Three joints of a robot thumb turn on the same kind of pin. From the thumb's middle plane, the outer parts have their seating faces at ±9.2 mm. At two of the joints those faces lie at the bottom of hexagonal pockets, 3.7 mm across flats and about 0.8 mm deep. The bores are 3.0 mm, or 3.1 mm in some covers. At the hardest joint an actuator's eye pushes in the middle with up to 220 N, while the cheeks that carry the pin are about 17.2 mm apart. The pin must stay in when the thumb is knocked, come out with hand tools, and not stand out of the pockets. The joints are greased and work indoors; 3,000 pins are needed each year.

Bending decides the material. At worst, 220 N in the middle of 17.2 mm give 946 N mm, which is about 360 MPa in a 2.98 mm pin. Soft stainless would take a bend, so it is 420, hardened, then ground to run in the 3.0 mm bores.

The pin is turned from hexagon bar, which leaves a head 3.5 mm across flats and 0.7 mm thick at no extra step. In a pocket the head can't turn, so one screwdriver is enough to undo the joint. At the joint without pockets, a small spanner holds it.

The other end is tapped M1.6, 4.6 mm deep, for a screw whose head holds the pin in. The tapped hole ends well short of the middle, where bending is greatest. The shank is 18.4 mm long, equal to the distance between the seating faces, so the screw tightens on the pin and doesn't squeeze the joint. A 0.3 mm chamfer leads it in.

The model, in OpenSCAD:

```openscad
// Thumb pivot.

$fn = 96;

PIVOT_D = 2.98;
LEAD_IN = 0.3;
THUMB_PIVOT = 18.4;
PIVOT_THREAD = 1.6;
PIVOT_TAPPED = 4.6;
PIVOT_DRILLED = 5.4;
HEAD_H = 0.7;
HEAD_FLATS = 3.5;
TAP_DRILL = 1.25;
eps = 0.01;

module hexagon(flats) {
    circle(d = flats / cos(30), $fn = 6);
}

// A tapped hole down from z = 0, with the drill's cone beyond its end.
module tapped_hole() {
    rotate_extrude()
        polygon([
            [0, eps],
            [PIVOT_THREAD / 2, eps],
            [PIVOT_THREAD / 2, -PIVOT_TAPPED],
            [TAP_DRILL / 2, -PIVOT_TAPPED],
            [TAP_DRILL / 2, -PIVOT_DRILLED],
            [0, -PIVOT_DRILLED - 0.3 * TAP_DRILL]
        ]);
}

// A pin along Z about its middle, with a hexagon to hold it by while its screw is driven.
module pivot(length) {
    r = PIVOT_D / 2;
    end = length / 2;

    difference() {
        union() {
            rotate_extrude()
                polygon([
                    [0, -end - eps],
                    [r, -end - eps],
                    [r, end - LEAD_IN],
                    [r - LEAD_IN, end],
                    [0, end]
                ]);
            translate([0, 0, -end - HEAD_H])
                linear_extrude(HEAD_H)
                    hexagon(HEAD_FLATS);
        }
        translate([0, 0, end])
            tapped_hole();
    }
}

pivot(THUMB_PIVOT);
```
